Each end of the robot's beam is tilted or held by an M8x1 steel rod. We need the nut that passes the rod's force to the beam's foot while the foot swings 10° either way.

The foot is 39.5 mm thick aluminium. Across its thickness runs a closed slot 16.1 mm wide with round ends, 0.8 mm longer than it is wide. A 16.4 mm wide gap in the middle of the thickness lets the rod through at right angles to the slot's axis. At the end where the rod is glued in, the foot can also shift 4 mm either way along that axis, while rod and nut stay where they are. The rod's force reaches 1.9 kN. At one end the rod turns in the nut by hand, greased; at the other it is glued in. Expect grit and rain. Volume is 80 a year.

The foot swings while the rod stays straight, so the nut has to turn in its slot: a plain cylinder with the thread across it. At 16 mm diameter it fits the 16.1 mm slot with 0.1 mm play.

Phosphor bronze runs well on a greased steel thread, and on aluminium as long as that is greased too: in rain, bare bronze would corrode the foot's slot. So the nut's outside is greased at both ends of the beam, and again whenever rain has washed it clean. Where the rod is glued in, the nut's thread is first cleaned with solvent through the rod's gap, once the nut sits in its slot, as the glue won't hold on grease. The thread goes right through, 16 mm of M8x1 along its middle, of which the nut's round sides leave about 14 full turns. Their flanks offer about 14 x π x 7.35 x 0.54 ≈ 175 mm², so 1.9 kN presses with about 11 MPa, low for a hand screw.

The length is 37.5 mm, 1 mm inside the foot on each side when the nut sits in the middle. Chamfers of 1 mm lead it in. Beyond the rod's gap that leaves about 9.5 mm bearing on each land, or 1900 / (19 x 16) ≈ 6 MPa. Where the foot has shifted by 4 mm, the nut stands out 3 mm on one side and keeps 5.5 mm on the other land. That land is the farther one from the rod and takes less than half the force, so it sees less than 950 / (5.5 x 16) ≈ 11 MPa, which the aluminium bears easily. It is turned from bar, then drilled and tapped in a jig so that the thread crosses the axis squarely.

The part in OpenSCAD (millimetres):

```openscad
// Trunnion nut.

$fn = 96;
eps = 0.01;

FOOT_T = 39.5;
TRUNNION_D = 16;
TILT_THREAD = [8, 1];

r = TRUNNION_D / 2;
half = FOOT_T / 2 - 1;

difference() {
    rotate_extrude()
        polygon([
            [0, -half], [r - 1, -half], [r, 1 - half],
            [r, half - 1], [r - 1, half], [0, half]
        ]);

    rotate([0, 90, 0])
        cylinder(d = TILT_THREAD[0], h = TRUNNION_D + 2 * eps, center = true);
}
```
